- Sits behind a thin ABS wall and holds the screws of a rubber hatch latch on a survey boat.
- One design serves two places: the latch's anchor, with two M4 screws 13 mm apart, and its keeper, with one M4 screw.
- Wall: 2.4 mm at the anchor, 3 mm at the keeper.
- The strap pulls with 80 N along the wall. On the keeper it acts 15 mm out, and the keeper tips about an edge 6 mm from its screw.
- Screws are driven from outside, the anchor's with the hatch in place, when nobody can hold a nut behind.
- The plate is glued to the inside of the wall beforehand, its holes in line with the wall's, so it neither drops nor turns as the screws go in.
- Damp air, some river water.
- Eight per boat make 480 a year.

The keeper is the worse case: 80 × 15/6 = 200 N on a single screw. ABS would creep under a screw head or washer alone, so a plate spreads the pull.

With no access from behind, the plate must be the nut. It is 5 mm thick, which gives an M4 thread seven turns. Two tapped holes 13 mm apart suit the anchor; the keeper uses one of them, so only one part is stocked.

At 18 × 22 mm with 6 mm corners it covers about 365 mm², and 200 N presses on the wall with roughly 0.6 MPa on average. The outline is laser-cut from 5052 aluminium sheet. The holes are drilled and tapped afterwards, since a thread wants a clean, round core. Anodising protects it from the damp.

CAD program (build123d, mm):

```python
"""Latch backing plate. Serves anchors and keepers alike; a keeper takes the upper hole."""

from build123d import *

CLEAR = {3: 3.4, 4: 4.5, 5: 5.5, 6: 6.6}  # ISO 273 clearance holes
HANDLE_L = 154
HANDLE_HOLES = 132
HANDLE_BACKING = (HANDLE_L, 22)
EYE_BACKING = (54, 72)
EYE_HOLES = 32
FRONT_LATCH = (134, 512, (22, 9), (-9, 28))
LATCH_BACKING = (22, 18)
LATCH_BACKING_T = 5
LATCH_HOLES = FRONT_LATCH[2][0] - FRONT_LATCH[2][1]


def backing_plan(length, width, holes, d):
    with BuildSketch() as plan:
        RectangleRounded(width, length, min(width / 3, 15))
        with GridLocations(0, holes, 1, 2):
            Circle(d / 2, mode=Mode.SUBTRACT)
    return plan.sketch


BACKINGS = {"handle": (*HANDLE_BACKING, HANDLE_HOLES, CLEAR[6]), "bow": (*EYE_BACKING, EYE_HOLES, CLEAR[5]), "latch": (*LATCH_BACKING, LATCH_HOLES, 4)}
sketch = backing_plan(*BACKINGS["latch"])
thickness = LATCH_BACKING_T

with BuildPart() as piece:
    extrude(sketch, amount=thickness, dir=(0, 0, 1))

result = piece.part
```
